This shaft takes torque from a cycloidal gear to an overhung track sprocket under water. From its gear-side end, eight 10 mm hardened pins on a 78 mm circle bring in up to 323 N·m, and a 35 × 11 mm bearing for the motor shaft's tip sits centrally from 1.5 to 12.5 mm. A bearing of 40 mm bore lies at 17 to 35 mm and one of 35 mm at 60 to 77 mm, held by a circlip. A 35 mm face seal and a lip seal follow up to 115 mm. The sprocket has a 1:10 tapered bore, 34.6 mm at its large end, which starts at 118 mm, a 10 × 8 mm key and an M12 end bolt. Track and steps load it with up to 3.4 kN at 133 mm. The pins turn in a 110.6 mm room. 240 a year.

Beyond the seals the shaft stands in silty water, and a rusty seal land would soon leak, so it is stainless 420. I turn flange and shaft from one piece. That wastes bar, but it leaves no joint in the torque path, and the bearing seats and taper are ground about one axis.

The flange is 98 mm across and 14 mm thick. It leaves 5 mm of steel outside each pin hole and 6 mm to the room's wall. Its face is bored for the tip bearing.

Diameters only fall toward the sprocket: 50, 40, 35, then a 34.8 mm seal land and the taper down to 30.3 mm. Bearings and seals slide on from that end, and the land is 0.2 mm small so that the outer bearing passes without marking it. The taper serves as the seals' lead-in.

The weakest section is the 33 mm circlip groove. Bending of 3.4 kN × 56 mm gives 54 MPa and torsion 46 MPa, together 96 MPa.

The part in FreeCAD (millimetres):

```python
"""Output shaft."""

import math
import FreeCAD as App
import Part
from FreeCAD import Vector

BREAK, LEAD = -0.5, -1  # chamfers: a broken edge, a lead-in
NOOK = 0.5  # inside radius at a turned shoulder
RELIEF_W, RELIEF_DEPTH = 2.5, 0.25  # run-out for the grinding wheel
LIGHT = 0.01
PRESS = 0.03
LAND_UNDER = 0.2  # comes off a seal land that a bearing passes on its way to its seat
TAP_DRILL = {4: 3.3, 6: 5, 8: 6.8, 10: 8.5, 12: 10.2}
B6202 = (15, 35, 11)
B6207 = (35, 72, 17)
B6208 = (40, 80, 18)
SILT_SEAL = (35, 52, 7)
CLIP_35 = (35, 33, 1.5, 3.9, 1.6)
OUTPUT_KEY = (10, 8, 36, 5, 3.3)
TRACK_Y = 415
BEAM = 50
PLATE_T = 10
HUB_IN = 15
HUB_OUT = 30
TAPER, DRAW, END_THREAD, END_HOLE = 10, 2, 26, 32  # DRAW: how far the hub stands short of the taper's start, and beyond the shaft's end
HOUSING_LEN = 90
SPIGOT = 8
PLATE_AT = TRACK_Y - BEAM / 2 - PLATE_T
HOUSING_AT = PLATE_AT - HOUSING_LEN
DRIVE_PINS = 8
DRIVE_R = 39
DRIVE_PIN_D = 10
OUTPUT_AT = HOUSING_AT - SPIGOT
CARRIER_D, CARRIER_T, SHAFT_SHOULDER = 98, 14, 50
TIP_BEARING_Z, CARRIER_RECESS = 1.5, (28, 14)  # the rotor shaft's tip runs in a bearing in the pin flange; behind it lies a recess
INNER_BEARING_AT, OUTER_BEARING_AT = 299, 342
OUTPUT_LAND = SILT_SEAL[0] - LAND_UNDER
TAPER_AT, TAPER_END = TRACK_Y - HUB_IN - DRAW, TRACK_Y + HUB_OUT - DRAW
OUTPUT_LEN = TAPER_END - OUTPUT_AT
OUTPUT_KEY_AT = (TRACK_Y - HUB_IN + TAPER_END) / 2


def trace(points):
    """Corners (u, v), (u, v, radius) or (u, v, -chamfer) as a run of (start, middle of an arc or None, end)."""
    corners = [Vector(point[0], 0, point[1]) for point in points]
    turns = []
    for k, (u, v, *size) in enumerate(points):
        here = corners[k]
        if not size:
            turns.append((here, None, here))
            continue
        back, ahead = ((corners[n % len(points)] - here).normalize() for n in (k - 1, k + 1))
        half = math.acos(back.dot(ahead)) / 2
        leg = size[0] / math.tan(half) if size[0] > 0 else -size[0]
        middle = here + (back + ahead).normalize() * (size[0] * (1 / math.sin(half) - 1)) if size[0] > 0 else None
        turns.append((here + back * leg, middle, here + ahead * leg))
    run = []
    for turn, after in zip(turns, turns[1:] + turns[:1]):
        run += [turn, (turn[2], None, after[0])]
    return [part for part in run if (part[2] - part[0]).Length > 1e-6]


def section(points):
    """Half the section of a round piece: corners (radius, z)."""
    edges = [Part.LineSegment(start, end) if middle is None else Part.Arc(start, middle, end) for start, middle, end in trace(points)]
    return Part.Face(Part.Wire([edge.toShape() for edge in edges]))


def band(inside, outside, start, end):
    """The half section of a plain ring."""
    return [(d / 2, z) for d, z in ((inside, start), (outside, start), (outside, end), (inside, end))]


def polar(radius, angle):
    return radius * math.cos(math.radians(angle)), radius * math.sin(math.radians(angle))


def circle_of(radius, count):
    return [polar(radius, 360 * k / count) for k in range(count)]


def tapped(size, thread, depth):
    """The half section of a blind tapped hole that goes down from z = 0."""
    core = TAP_DRILL[size] / 2
    return [(0, 0), (size / 2, 0), (size / 2, -thread), (core, -thread), (core, -depth), (0, -depth - core * math.tan(math.radians(20)))]


def turned(points):
    return section(points).revolve(Vector(0, 0, 0), Vector(0, 0, 1), 360)


def journal(bearing):
    return (bearing[0] + LIGHT) / 2


def seat(bearing, fit=LIGHT):
    return (bearing[1] - fit) / 2


def taper(at):
    """The radius of the sprocket's seat, so far from the middle of the chassis."""
    return (OUTPUT_LAND - (at - TAPER_AT) / TAPER) / 2


def tight(key):
    """The keyway in the shaft, P9."""
    return key[0] - PRESS, *key[1:]


def clip_groove(clip, face):
    """Root diameter, from and to of the groove of a circlip that lies on a bearing's face."""
    return clip[1], face, face + clip[4]


def relief(d, shoulder):
    """Root diameter, from and to of the relief where a ground seat meets its shoulder."""
    return d - 2 * RELIEF_DEPTH, shoulder, shoulder + RELIEF_W


def groove_cut(groove):
    root, start, end = groove
    return turned(band(root, root + 8, start, end))


def keyway(key, radius, z):
    x, r = radius - key[3], key[0] / 2
    low, high = z - key[2] / 2 + r, z + key[2] / 2 - r
    edges = [
        Part.LineSegment(Vector(x, r, low), Vector(x, r, high)),
        Part.Arc(Vector(x, r, high), Vector(x, 0, high + r), Vector(x, -r, high)),
        Part.LineSegment(Vector(x, -r, high), Vector(x, -r, low)),
        Part.Arc(Vector(x, -r, low), Vector(x, 0, low - r), Vector(x, r, low)),
    ]
    return Part.Face(Part.Wire([edge.toShape() for edge in edges])).extrude(Vector(key[1], 0, 0))


KEY_R = taper(OUTPUT_KEY_AT)  # both keyways lie along the axis, and have their depths at the middle of the taper
DRIVE_HOLES = circle_of(DRIVE_R, DRIVE_PINS)
OUTPUT_CLIP_AT = OUTER_BEARING_AT + B6207[2] - OUTPUT_AT
OUTPUT_NOSE = [(taper(TAPER_END), OUTPUT_LEN, BREAK), (OUTPUT_LAND / 2, TAPER_AT - OUTPUT_AT), (OUTPUT_LAND / 2, OUTPUT_CLIP_AT + CLIP_35[4]), (journal(B6207), OUTPUT_CLIP_AT)]
OUTPUT_STEPS = [(0, OUTPUT_LEN), *OUTPUT_NOSE, (journal(B6207), OUTER_BEARING_AT - OUTPUT_AT, NOOK), (journal(B6208), OUTER_BEARING_AT - OUTPUT_AT, BREAK), (journal(B6208), INNER_BEARING_AT - OUTPUT_AT, NOOK),
                (SHAFT_SHOULDER / 2, INNER_BEARING_AT - OUTPUT_AT, BREAK), (SHAFT_SHOULDER / 2, CARRIER_T, 1), (CARRIER_D / 2, CARRIER_T, BREAK)]
TIP_SEAT = [(seat(B6202), 0, LEAD), (seat(B6202), TIP_BEARING_Z + B6202[2], NOOK), (CARRIER_RECESS[0] / 2, TIP_BEARING_Z + B6202[2])]
OUTPUT_BACK = [(CARRIER_D / 2, 0, BREAK), *TIP_SEAT, (CARRIER_RECESS[0] / 2, CARRIER_RECESS[1]), (0, CARRIER_RECESS[1])]
OUTPUT_GROOVE = clip_groove(CLIP_35, OUTPUT_CLIP_AT)
OUTPUT_RELIEFS = [relief(B6207[0], OUTER_BEARING_AT - OUTPUT_AT), relief(B6208[0], INNER_BEARING_AT - OUTPUT_AT)]

hole = turned(tapped(12, END_THREAD, END_HOLE))
shaft = turned(OUTPUT_STEPS + OUTPUT_BACK)
for groove in (OUTPUT_GROOVE, *OUTPUT_RELIEFS):
    shaft = shaft.cut(groove_cut(groove))
shaft = shaft.cut(keyway(tight(OUTPUT_KEY), KEY_R, OUTPUT_KEY_AT - OUTPUT_AT))
for x, y in DRIVE_HOLES:
    shaft = shaft.cut(Part.makeCylinder((DRIVE_PIN_D - PRESS) / 2, CARRIER_T + 2, Vector(x, y, -1)))
shaft = shaft.cut(hole.translated(Vector(0, 0, OUTPUT_LEN)))

result = shaft.removeSplitter()
Part.show(result)
```
